Sixty layers, each of three equal arcs, make the 21 mm high core of an outrunner motor with 42 coils; this is the standard arc, 7.08 million a year. Measured from the axis, it sits on a base seat of 55.27 mm radius with three key slots centred on the joints between arcs, 10.4 mm wide and reaching in to 52.6 mm at their narrow lower end, and it faces magnets at 68.5 mm across a 0.5 mm gap. Each coil needs 7.6 mm of tooth length between 0.25 mm coats and is wound from 0.63 mm wire; the mean field at the gap is about 0.8 T, alternating at up to 1,380 Hz, the core reacts 22 N m, and the arcs must hold together until they are bonded.

At 1,380 Hz thin sheet matters. Sixty layers in 21 mm fix it at 0.35 mm, in M270-35A with bonding varnish. Seven million a year means a progressive die.

The arc carries 14 teeth. A shoe 7.8 mm wide gathers flux into a 3.6 mm tooth: 7.8 x 0.8 / 3.6 = 1.7 T, close to saturation. Between shoes 2.2 mm stays open, or 1.7 mm after coating, enough for the wire. The yoke is 3.2 mm deep.

The ends meet in the middle of a key, where the metal is 5.7 mm deep. A dovetail with a 2.4 mm head fits there with about 1.5 mm on either side; in the plain yoke it would leave 0.4 mm. Its socket is 0.04 mm larger all round, for adhesive.

Four pegs of 1.6 mm, half-sheared 0.18 mm deep at tooth roots, press into the sheet below. They hold the pack until the varnish is baked.

CAD program (CadQuery, mm):

```python
"""Lamination."""

import math
import cadquery as cq

TEETH = 42
SEGMENTS = 3
SHEET = 0.35
CORE_R = 68
CORE_BORE_R = 55.3
YOKE_R = 58.5
TOOTH_W = 3.6
SHOE_X = 66.7
SHOE_W = 7.8
CORE_FILLET = 0.3
KEY_W = 10
KEY_X = 52.8
KEY_FILLET = 0.8
DOVETAIL_X, DOVETAIL_NECK, DOVETAIL_HEAD, DOVETAIL_L = 55.7, 1.4, 2.4, 1.8
DOVETAIL_PLAY = 0.04  # filled with adhesive
INTERLOCK_R, INTERLOCK_D, INTERLOCK_H, INTERLOCK_PRESS = 60, 1.6, 0.18, 0.02  # half-sheared pegs, which the die presses into the sheet below
INTERLOCK_TEETH = (1, 5, 8, 12)


def polar(r, angle):
    return r * math.cos(math.radians(angle)), r * math.sin(math.radians(angle))


def turned(body, angle):
    return body.rotate((0, 0, 0), (0, 0, 1), angle)


TOOTH_PITCH = 360 / TEETH
INTERLOCKS = [polar(INTERLOCK_R, (k + 0.5) * TOOTH_PITCH) for k in INTERLOCK_TEETH]


def tooth():
    """A tooth and its shoe, along +x."""
    tip_x = math.sqrt(CORE_R**2 - (SHOE_W / 2) ** 2)
    shoe = (
        cq.Workplane("XY")
        .moveTo(SHOE_X, -SHOE_W / 2)
        .lineTo(tip_x, -SHOE_W / 2)
        .threePointArc((CORE_R, 0), (tip_x, SHOE_W / 2))
        .lineTo(SHOE_X, SHOE_W / 2)
        .close()
        .extrude(SHEET)
        .edges("|Z and <X")
        .fillet(CORE_FILLET)
    )
    stem = cq.Workplane("XY", origin=(YOKE_R - 1, 0, 0)).box(
        SHOE_X - YOKE_R + 1.5, TOOTH_W, SHEET, centered=(False, True, False)
    )
    return shoe.union(stem)


def dovetail(play):
    return (
        cq.Workplane("XY")
        .polyline([
            (DOVETAIL_X - DOVETAIL_NECK / 2 - play, -0.01),
            (DOVETAIL_X + DOVETAIL_NECK / 2 + play, -0.01),
            (DOVETAIL_X + DOVETAIL_HEAD / 2 + play, DOVETAIL_L + play),
            (DOVETAIL_X - DOVETAIL_HEAD / 2 - play, DOVETAIL_L + play),
        ])
        .close()
        .extrude(SHEET)
        .edges("|Z and >Y")
        .fillet(CORE_FILLET + play)
    )


def lamination_sheet():
    """A third of the core, from the middle of one key to the middle of the next."""
    span = 360 / SEGMENTS
    key = (
        cq.Workplane("XY", origin=(KEY_X, 0, 0))
        .box(YOKE_R - KEY_X - 1, KEY_W, SHEET, centered=(False, True, False))
        .edges("|Z")
        .fillet(KEY_FILLET)
    )
    sector = (
        cq.Workplane("XY")
        .polyline([(0, 0)] + [polar(2 * CORE_R, a) for a in (0, span / 2, span)])
        .close()
        .extrude(SHEET)
    )
    sheet = (
        cq.Workplane("XY")
        .circle(YOKE_R)
        .circle(CORE_BORE_R)
        .extrude(SHEET)
        .union(key)
        .union(turned(key, span))
        .intersect(sector)
    )
    one_tooth = tooth()
    for k in range(TEETH // SEGMENTS):
        sheet = sheet.union(turned(one_tooth, (k + 0.5) * TOOTH_PITCH))
    return sheet.cut(dovetail(DOVETAIL_PLAY)).union(turned(dovetail(0), span))


pegs = (
    cq.Workplane("XY")
    .pushPoints(INTERLOCKS)
    .circle((INTERLOCK_D + INTERLOCK_PRESS) / 2)
    .extrude(-INTERLOCK_H)
)
recesses = (
    cq.Workplane("XY", origin=(0, 0, SHEET))
    .pushPoints(INTERLOCKS)
    .circle(INTERLOCK_D / 2)
    .extrude(-INTERLOCK_H)
)

result = lamination_sheet().union(pegs).cut(recesses)
```
